- Sets the resistance of a mini stepper's oil damper on the inward stroke.
- It lies on the piston's lower face, covered by a plain valve disc 22 mm across. A nut on a 6 mm rod end clamps both at the middle.
- Measured from the rod's axis, the piston's face has a ring channel, fed by ports, from 6.15 to 9.35 mm. Flat land surrounds it.
- Inward at 0.1 m/s, 41 ml/s of oil must pass from below into the channel at about 20 bar.
- On the way out, oil from the channel must push both discs open at the rim.
- Oil: 870 kg/m³.
- It may be fitted at any angle.
- Yearly need: 200,000.

The opening has to be tiny and repeatable, and the same piece must bend at every step. A disc stamped from 0.2 mm spring steel does both, because the strip's thickness sets the height of the opening.

Two notches, each 2.2 mm wide, run in from the rim to 8 mm from the axis. They cross the land and end at the channel, and the valve disc covers them. That leaves 2 × 2.2 × 0.2 = 0.88 mm². At 20 bar the oil reaches 68 m/s; with a flow coefficient of 0.7 that passes 42 ml/s. The coefficient is assumed, so a test must confirm the force.

The channel is a full ring, so the notches work at any angle. The disc is 22 mm across like its neighbour, and its 6.1 mm hole centres it on the rod.

The model, in CadQuery:

```python
"""Bleed disc."""

import cadquery as cq

DISC_D, DISC_T, DISC_HOLE, BLEEDS, BLEED_W, BLEED_R = 22, 0.2, 6.1, 2, 2.2, 8  # about 1000 N inward at 0.1 m/s


def make_valve_disc():
    return cq.Workplane("XY").circle(DISC_D / 2).circle(DISC_HOLE / 2).extrude(DISC_T)


bleeds = (
    cq.Workplane("XY")
    .polarArray(BLEED_R + 3, 0, 360, BLEEDS)
    .slot2D(6, BLEED_W)
    .extrude(DISC_T)
)

result = make_valve_disc().cut(bleeds)
```
